- Rear walls of the box round a 3 kW, 13.56 MHz matching network on a plasma chamber's lid. They screen it and carry return current.
- Datum: chamber axis, on the top of the box's floor plate; x to the right, y to the rear. The plate reaches to x ±292 and y 380.
- The front walls end at y 0 on both sides.
- A separate, lower filter compartment fills the left rear corner, from x -292 to -150 and y 0 to 380. It must be screened from the network.
- A flat lid lies on top at 232.5 and needs support along the back.
- Cooling air leaves to the right into a duct of 100 outside and 96 inside, at y 250, height 138.5.
- Two lifting points at the back share about 105 kg with two at the front.
- 360 a year, cleanroom finish.

The network's room is L-shaped, because the filters take one corner. One strip of 5052 sheet, 1.9 thick, follows that L with three folds: right side, back, the side of the step, and its front. Four separate sheets would need three more upright seams, each a possible RF leak. The strip keeps its full height of 232.5 along the step, so it also forms the wall between network and filters.

Aluminium carries the return current well and is light on a lid that is lifted. The sheet is laser cut, folded and welded in place.

A ledge, 24 deep and 300 long, folds inward from the back's top edge and supports the lid. Beside it two lifting eyes stand up from the same sheet, with 16 mm holes. If two of the four eyes take everything, each carries 515 N. Beside its hole that is 515 / (24 x 1.9) = 11 N/mm². This holds for an upright pull only. A sling that leans 30° to the front also pulls across the sheet with 515 x tan 30° = 297 N, 26 above the wall's edge: 297 x 26 / (48 x 1.9² / 6) = 268 N/mm², and 5052-H32 yields at 193. So the lid may be lifted only from a frame that holds a sling upright over each eye.

The air outlet is 96 across, like the duct's bore, so no edge stands in the stream.

The part in CadQuery (millimetres):

```python
"""Match back. The origin is on the chamber's axis, 1529.53 below the top of the box's floor plate."""

import cadquery as cq


def both(half, middle=0):
    return middle - half, middle + half


SHEET, ALLOY_BEND = 1.9, 2  # covers and cabinets, and their inside radius in aluminium or stainless
FOLD = SHEET + ALLOY_BEND
PLATE_10 = 9.53
HOUSING_TOP = 1520
MATCH_X, MATCH_Y, MATCH_Z = both(292), (-335, 380), (HOUSING_TOP + PLATE_10, 1762)
MATCH_STEP = (-150, 0)
BACK_EYES = (-115, 257)
BACK_LEDGE = (-80, 220)
DUCT_D, ELBOW = 100, [(MATCH_X[1], 250, 1668), (400, 250, 1668), (400, 335, 1800)]


def round_bends(body, inside, outside):
    """Rounds the bends of a folded sheet; each edge is given by its middle."""
    for points, radius in ((inside, ALLOY_BEND), (outside, FOLD)):
        for point in points:
            body = body.edges(cq.selectors.NearestToPointSelector(point)).fillet(radius)
    return body


def lifting_eye(x, y, z):
    """A lifting eye on a wall's top edge, with its outer face at y."""
    return (
        cq.Workplane("XZ", origin=(x, y, z))
        .polyline([(-24, 0), (24, 0), (16, 36), (-16, 36)])
        .close()
        .moveTo(0, 18)
        .circle(16 / 2)
        .extrude(SHEET)
        .edges("|Y and >Z")
        .fillet(15)
    )


(left, right), back, top, (x, y) = MATCH_X, MATCH_Y[1], MATCH_Z[1], MATCH_STEP
bottom = MATCH_Z[0]
middle = (bottom + top) / 2

wall = (
    cq.Workplane("XY", origin=(0, 0, bottom))
    .polyline([
        (right, y),
        (right, back),
        (x, back),
        (x, y),
        (left + SHEET, y),
        (left + SHEET, y - SHEET),
        (x + SHEET, y - SHEET),
        (x + SHEET, back - SHEET),
        (right - SHEET, back - SHEET),
        (right - SHEET, y),
    ])
    .close()
    .extrude(top - bottom)
)
wall = round_bends(
    wall,
    inside=[(right - SHEET, back - SHEET, middle), (x + SHEET, back - SHEET, middle), (x, y, middle)],
    outside=[(right, back, middle), (x, back, middle), (x + SHEET, y - SHEET, middle)],
)

# A short flange on the wall's edge, with a relief at both sides
ledge_length, ledge_middle = BACK_LEDGE[1] - BACK_LEDGE[0], sum(BACK_LEDGE) / 2
relief = cq.Workplane("XY", origin=(BACK_LEDGE[0] - 2, back - SHEET, top - FOLD - 1)).box(
    ledge_length + 4, 2 * SHEET, FOLD + 1, centered=False
)
ledge = (
    cq.Workplane("YZ", origin=(BACK_LEDGE[0], 0, 0))
    .polyline([
        (back, top - 10),
        (back, top),
        (back - 24, top),
        (back - 24, top - SHEET),
        (back - SHEET, top - SHEET),
        (back - SHEET, top - 10),
    ])
    .close()
    .extrude(ledge_length)
)
ledge = round_bends(
    ledge,
    inside=[(ledge_middle, back - SHEET, top - SHEET)],
    outside=[(ledge_middle, back, top)],
)
wall = wall.cut(relief).union(ledge)

for eye_x in BACK_EYES:
    wall = wall.union(lifting_eye(eye_x, back, top))

duct = cq.Workplane("YZ", origin=ELBOW[0]).circle((DUCT_D - 4) / 2).extrude(-SHEET)
wall = wall.cut(duct)

result = wall
```
